- Lets a drain hose siphon a reservoir almost empty through a coupling in its side.
- Coupling: HDPE, level, with its axis 27 mm above the reservoir's inside floor. It ends inside in a flat upright face, 18 mm across, with an 8 mm bore, 28 mm in from the reservoir's outer wall.
- The tube is joined to that face first, and the pair then goes in through a 21 mm hole in the wall.
- Reservoir: HDPE, flat floor, 228 x 188 mm inside.
- Liquid: weak hypochlorous acid, at room temperature, no pressure to speak of.
- What stays behind should be about 0.1 litre or less.
- Quantity: 120 a year.

HDPE stands the acid and welds to the coupling on a hot plate, so the joint needs no seal or clamp. The part is a piece of 10 mm tube with a 1 mm wall, whose 8 mm bore matches the coupling's.

It slopes down at 45 degrees, and that lets two straight saw cuts do all the shaping. One mitre lies flat on the coupling's upright face, with the middle of the tube 1.5 mm above the middle of the coupling's bore. It must be welded there: on centre, the mouth would end only 0.5 mm above the floor. The other is level and ends 2 mm above the floor. A straight piece also threads through the 21 mm hole more easily than an elbow would.

The length along the axis is (27 + 1.5 - 2) x √2 = 37.5 mm. The gap under the mouth is about 30.5 mm round and 2 mm high, or 61 mm², more than the bore's 50 mm², so it doesn't throttle the flow. Two millimetres over the whole floor leave less than 0.1 litre.

CAD program (build123d, mm):

```python
"""Dip tube. Slopes from the coupling to just above the floor, so that the drain hose siphons the reservoir almost empty.

Drawn with its axis along z: the origin is where that axis meets the coupling's face, and the mouth over the floor is the upper end.
"""

import math
from build123d import *

TRAY_FLOOR = 9
TANK_WALL = 4
DRAIN_AT = (40, 40)
DIP_D = 10
DIP_WALL = 1
DIP_RISE = 1.5
DIP_GAP = 2
UP = (Align.CENTER, Align.CENTER, Align.MIN)
X = Vector(1, 0, 0)
Z = Vector(0, 0, 1)


def ring(outside, bore, h):
    with BuildPart(mode=Mode.PRIVATE) as washer:
        Cylinder(outside / 2, h, align=UP)
        Hole(bore / 2)
    return washer.part


DIP_L = (DRAIN_AT[1] + DIP_RISE - TRAY_FLOOR - TANK_WALL - DIP_GAP) * math.sqrt(2)

with BuildPart() as tube:
    with Locations((0, 0, -DIP_D)):
        add(ring(DIP_D, DIP_D - 2 * DIP_WALL, DIP_L + 2 * DIP_D))
    split(bisect_by=Plane((0, 0, 0), z_dir=Z - X))
    split(bisect_by=Plane((0, 0, DIP_L), z_dir=-Z - X))

result = tube.part
```
